On a small tracked carrier, two track rollers rock together about one fixed axle, and a plate on each side of the rollers joins them. Taking the rocking axle's centre as datum, the plate needs a seat there for a pressed-in plastic bush 23 mm across. The roller axles lie 110 mm to either side and 40 mm lower, and an M10 bolt goes through the plate into each axle's end. The track's inner face passes 105 mm above and below the datum. When the 320 kg machine comes down hard on a ridge, one pair of rollers takes 3.1 kN, shared by its two plates. The pair rocks a few degrees in mud and water. We need 480 plates a year.

The three centres don't lie on a line, and that sets the shape. A straight 50 mm bar through the roller axles would end 25 mm above them, 15 mm short of the rocking axle. So the plate is a 50 mm band that follows an arc through all three centres, with round ends.

It is laser-cut from 6 mm S235, flat, with no bends. Each end carries about 785 N, which gives 785 x 110 = 86 N m at the middle. There the 23 mm seat leaves 13.5 mm of steel above and below, and the stress is 86 N m / 2.26 cm³ = 38 MPa.

The end holes are 11 mm, plain clearance for M10. The middle hole is reamed after cutting, because the bush is a press fit.

The model, in build123d:

```python
"""Bogie plate."""

from build123d import *

SIDES = (1, -1)  # the plate's +X end, its -X end
CUT = Mode.SUBTRACT
CLEAR = {3: 3.4, 4: 4.5, 5: 5.5, 6: 6.6, 8: 9, 10: 11, 12: 13.5, 16: 17.5}
WHEEL_R = 105
ROLLER_R, ROLLER_SPAN = 65, 220
ROLLER_DROP = WHEEL_R - ROLLER_R
BOGIE_T = 6
BOGIE_H = 50
BUSH_D = 23


def circles(d, points, mode=CUT):
    with Locations(*points):
        Circle(d / 2, mode=mode)


ends = [(s * ROLLER_SPAN / 2, -ROLLER_DROP) for s in SIDES]
with BuildPart() as part:
    with BuildSketch():
        SlotArc(Edge.make_three_point_arc(ends[0], (0, 0), ends[1]), BOGIE_H)
        circles(BUSH_D, [(0, 0)])
        circles(CLEAR[10], ends)
    extrude(amount=BOGIE_T)

result = part.part
```
